Subject: rear end plate of a small servo motor, 400 a year. Datum: motor axis, z = 0 at the motor's back, z inward.

- The can is 72 mm outside, 60.05 in bore; its rim is at z = 6, with four M2.5 threads on a 65 mm circle at 45°. The windings begin at z = 9, the rotor's hub at z = 12.5.
- A bearing 8 × 16 × 5 lies at z = 6.9 to 11.9. A 0.9 mm wave washer behind it pushes with 20 N, so its outer ring must slide.
- The shaft's magnet ends at z = 5.1. An encoder board, 26 × 28 × 1 mm with M2 screws 22 apart abreast of the axis, must lie at z = 2 to 3 and reach 19 mm from the axis on the lead's side, 7 mm on the other. Its 2 mm lead leaves sideways within a foam seal's window, from z = 2 to 20.
- Four M4 screws on a 50 mm circle at 45° fix the motor or a cover 62 mm across from behind.

The belt pulls 183 N, up to 47 mm from the back. Nothing may stand behind z = 0. The back meets sweat and rain.

The bearing must be concentric with the can, so I turn the 60 mm spigot and the 16 mm bearing seat in one chucking, from 6061. The rest is milled.

The plate is 6 mm thick and the spigot adds 2. That gives the M4 screws 8 mm of thread and stays 1 mm short of the windings. A boss 27 mm across carries the bearing up to z = 11.9, 0.6 mm short of the rotor's hub. The seat is a sliding fit, and its floor at z = 6 supports the washer.

The encoder sits in a pocket 3 mm deep in the back. A lead channel cut straight out to the edge would let in water. Instead the lead dives through the plate and runs out on the inner side, under a bridge 3 mm thick, into the seal's window. Outside the 62 mm cover the back is therefore closed but for the four M2.5 screws, whose heads are sunk below its face.

The model, in FreeCAD:

```python
"""Motor shield."""

import math
import FreeCAD as App
import Part
from FreeCAD import Vector

PITCH = {2: 0.4, 2.5: 0.45, 3: 0.5, 4: 0.7, 5: 0.8, 6: 1}
CLEARANCE = {2: 2.2, 2.5: 2.9, 3: 3.4, 4: 4.5, 5: 5.5}
COUNTERBORE = {2.5: 5, 3: 6, 4: 7.5, 5: 9.5}
LEAD = 0.5  # lead-in on seats and spigots
SLIDING_SEAT = 16
ENCODER_BOARD = (-7, 19, 28)
ENCODER_SINK = 3
ENCODER_SCREWS = 22
CAN_D = 72
CAN_PCD = 65
STATOR_D = 60
SHIELD_T = 6
MOTOR_BACK_PCD = 50
WAVE_WASHER = (15.6, 12.8, 0.2, 0.9)  # outside, bore, sheet and working height
REAR_BEARING_Z = SHIELD_T + WAVE_WASHER[3]
LEAD_CHANNEL, LEAD_BRIDGE = 12, (28, 3)  # an encoder's lead; in the shield it dives under a bridge, from this radius out and so thick


def polar(r, degrees):
    return r * math.cos(math.radians(degrees)), r * math.sin(math.radians(degrees))


def chamfered(profile):
    """The corners of a turned profile of (radius, z) or (radius, z, chamfer)."""
    out = []
    for k, p in enumerate(profile):
        near = (profile[k - 1], profile[(k + 1) % len(profile)])
        out += [tuple(p[i] + (q[i] - p[i]) * p[2] / math.dist(p[:2], q[:2]) for i in (0, 1)) for q in near] if len(p) > 2 else [p]
    return out


def section(profile):
    points = [Vector(r, 0, z) for r, z in chamfered(profile)]
    return Part.Face(Part.makePolygon(points + points[:1]))


def circle_of(diameter, count, start=0, z=0):
    return [Vector(*polar(diameter / 2, start + 360 * k / count), z) for k in range(count)]


def drilled(places, d, depth, point=False):
    """Holes up from each place; with point, they end in a drill's cone."""
    holes = []
    for at in places:
        hole = Part.makeCylinder(d / 2, depth, at)
        if point:
            tip = d / 2 / math.tan(math.radians(59))
            hole = hole.fuse(Part.makeCone(d / 2, 0, tip, at + Vector(0, 0, depth)))
        holes.append(hole)
    return holes


def tapped(places, m, depth):
    """Blind threads, drilled two pitches deeper."""
    return drilled(places, round(m - PITCH[m], 2), depth + 2 * PITCH[m], point=True) + drilled(places, m, depth)


def counterbored(places, m, grip, above):
    """Holes for socket screws whose heads bear at the places."""
    heads = [at - Vector(0, 0, above) for at in places]
    return drilled(places, CLEARANCE[m], grip) + drilled(heads, COUNTERBORE[m], above)


def block(x0, x1, width, r, z0, z1):
    """A box about the x axis between two heights, with rounded upright edges."""
    box = Part.makeBox(x1 - x0, width, z1 - z0, Vector(x0, -width / 2, z0))
    upright = [e for e in box.Edges if abs(e.Vertexes[0].Z - e.Vertexes[1].Z) > 1e-6]
    return box.makeFillet(r, upright)


SHIELD_SCREWS = circle_of(CAN_PCD, 4, 45, 2.7)
MOTOR_BACK_HOLES = circle_of(MOTOR_BACK_PCD, 4, 45)
ENCODER_HOLES = [Vector(0, j * ENCODER_SCREWS / 2, ENCODER_SINK) for j in (1, -1)]
MOTOR_SHIELD = [(6.3, 0), (CAN_D / 2, 0, 0.3), (CAN_D / 2, SHIELD_T, 0.3), (STATOR_D / 2, SHIELD_T), (STATOR_D / 2, SHIELD_T + 2, LEAD), (13.5, SHIELD_T + 2), (13.5, REAR_BEARING_Z + 5, LEAD),
                (SLIDING_SEAT / 2, REAR_BEARING_Z + 5, LEAD), (SLIDING_SEAT / 2, SHIELD_T), (6.3, SHIELD_T)]


def encoder_pocket(reach):
    """Room in the motor's back for an encoder board, for its chip, and for its plug and lead out to reach."""
    x0, x1, width = ENCODER_BOARD  # x the way the encoder's lead leaves, towards -x of the shield
    return [
        block(-x1 - 0.5, -x0 + 0.5, width + 1, 3.2, 0, ENCODER_SINK),
        block(-x1 + 4, -x0, 15, 2.2, 0, ENCODER_SINK + 1.9),
        block(-reach, -10, LEAD_CHANNEL, 2.2, 0, ENCODER_SINK + 3.6),
    ] + tapped(ENCODER_HOLES, 2, 4)


def make_motor_shield():
    """Its back is whole outside the back cover: the encoder's lead leaves on the inner side, into the lead seal's window."""
    reach, bridge = LEAD_BRIDGE
    shield = section(MOTOR_SHIELD).revolve(Vector(0, 0, 0), Vector(0, 0, 1), 360)
    cuts = encoder_pocket(reach)
    cuts.append(block(-CAN_D, 6 - reach, LEAD_CHANNEL, 2.2, bridge, SHIELD_T + 2))
    cuts += counterbored(SHIELD_SCREWS, 2.5, SHIELD_T, 3)
    cuts += drilled(MOTOR_BACK_HOLES, 4, SHIELD_T + 2)
    for tool in cuts:
        shield = shield.cut(tool)
    return shield.removeSplitter()


result = make_motor_shield()
Part.show(result)
```
